- Front disc of a fan wheel. It closes the blades' upper edges and forms the eye through which 980 m³/h enters.
- Datum: the wheel's axis and the blades' upper faces.
- Nine blades at 40° pitch are joined to it, each at radius 137.8 mm and, 22.6° further round, at 175.9 mm. Their feet lie flat from radius 127.4 mm outwards, and their tips end at 188.7 mm.
- A fixed inlet ring, 216 mm in outside diameter, dips into the eye. Its lower edge is 14.8 mm above the datum; from 29 mm upwards it flares out.
- Radial gap to the ring: 3 to 4 mm. Less risks rubbing, more lets air flow back.
- The wheel turns at 1,150 rpm, day and night, at 5 to 40 °C. Each blade pulls outwards with 50 N, half of it here.
- Make 1,500 a year.

The shape is round with a rounded eye, so it is spun from 1.5 mm aluminium 5052-H32. A mandrel costs far less than a press tool, which 1,500 a year would not repay.

The disc is 380 mm across and covers the blades' tips. It is flat from radius 127 mm, so the blades' feet just lie on it. Inside that, a 15 mm radius leads up into the neck and turns the incoming air outwards without a sharp edge.

The neck's inside radius is 112 mm, 4 mm from the inlet ring. The part is spun as a cup and its floor cut out at radius 111.5 mm. That leaves a slight lip at the top, where the gap is 3.5 mm. The neck ends about 26.7 mm up: it overlaps the ring by 12 mm, which makes the leak path long, and stays 2 mm below the ring's flare.

Eighteen 3.3 mm rivet holes are drilled in a jig after spinning, since holes cut in the blank would be drawn out of place.

The model, in build123d:

```python
"""Shroud."""

from math import radians, tan
from build123d import *

SHEET, BEND_R = 1, 1
SPUN = 1.5  # thickness of this part's aluminium
RIVET_HOLE = 3.3
TAB_HOLE = 8
WHEEL_R = 190
WHEEL_EYE_R = 112
SHROUD_H = 26
SHROUD_BLEND = 15
MANDREL_R, TRIM = 3, 0.5  # shroud and inlet ring are spun as cups, and their floors cut out
BLADE = (140, 0), 66, [22, (160, 19), 22]
BLADES = 9
UP = (0, 0, 1)


def section(*corners, t=SHEET):
    """Section of a bent sheet from the corners of one face, metal on the left; a third number is an inner radius."""
    points = [Vector(c[:2]) for c in corners]
    with BuildSketch() as sketch:
        with BuildLine():
            here = points[0]
            for corner, point, following in zip(corners[1:], points[1:], points[2:]):
                way = (point - here).normalized()
                turn = way.get_signed_angle(following - point, Vector(UP))
                radius = (*corner, BEND_R)[2] + (t if turn > 0 else 0)
                flat = Line(here, point - way * radius * tan(radians(abs(turn) / 2)))
                here = JernArc(flat @ 1, way, radius, turn) @ 1
            Line(here, points[-1])
            offset(amount=t, side=Side.LEFT)
        make_face()
    return sketch.sketch


def curve(start, heading, steps):
    """The lines and arcs of a curved strip."""
    edges = [PolarLine(start, steps[0], heading)]
    for (radius, angle), length in zip(steps[1::2], steps[2::2]):
        arc = JernArc(edges[-1] @ 1, edges[-1] % 1, radius, angle)
        edges += [arc, Line(arc @ 1, arc @ 1 + (arc % 1) * length)]
    return edges


def tab_holes(lines):
    return [Pos(line @ 0.5 + (line % 0).rotate(Axis.Z, 90) * TAB_HOLE) for line in lines]


def circle(radius, count, z=0, start=0):
    return [Pos(Z=z) * p for p in PolarLocations(radius, count, start)]


def each(outer, inner):
    return [a * b for a in outer for b in inner]


BLADE_CURVE = curve(*BLADE)
BLADE_TABS = BLADE_CURVE[::2]
BLADE_HOLES = each(circle(0, BLADES), tab_holes(BLADE_TABS))

with BuildPart() as shroud:
    with BuildSketch(Plane.XZ):
        add(section((0, SHROUD_H), (WHEEL_EYE_R, SHROUD_H, MANDREL_R), (WHEEL_EYE_R, 0, SHROUD_BLEND - SPUN), (WHEEL_R, 0), t=SPUN))
    revolve()
    Hole(WHEEL_EYE_R - TRIM)
    with Locations(BLADE_HOLES):
        Hole(RIVET_HOLE / 2)

result = shroud.part
```
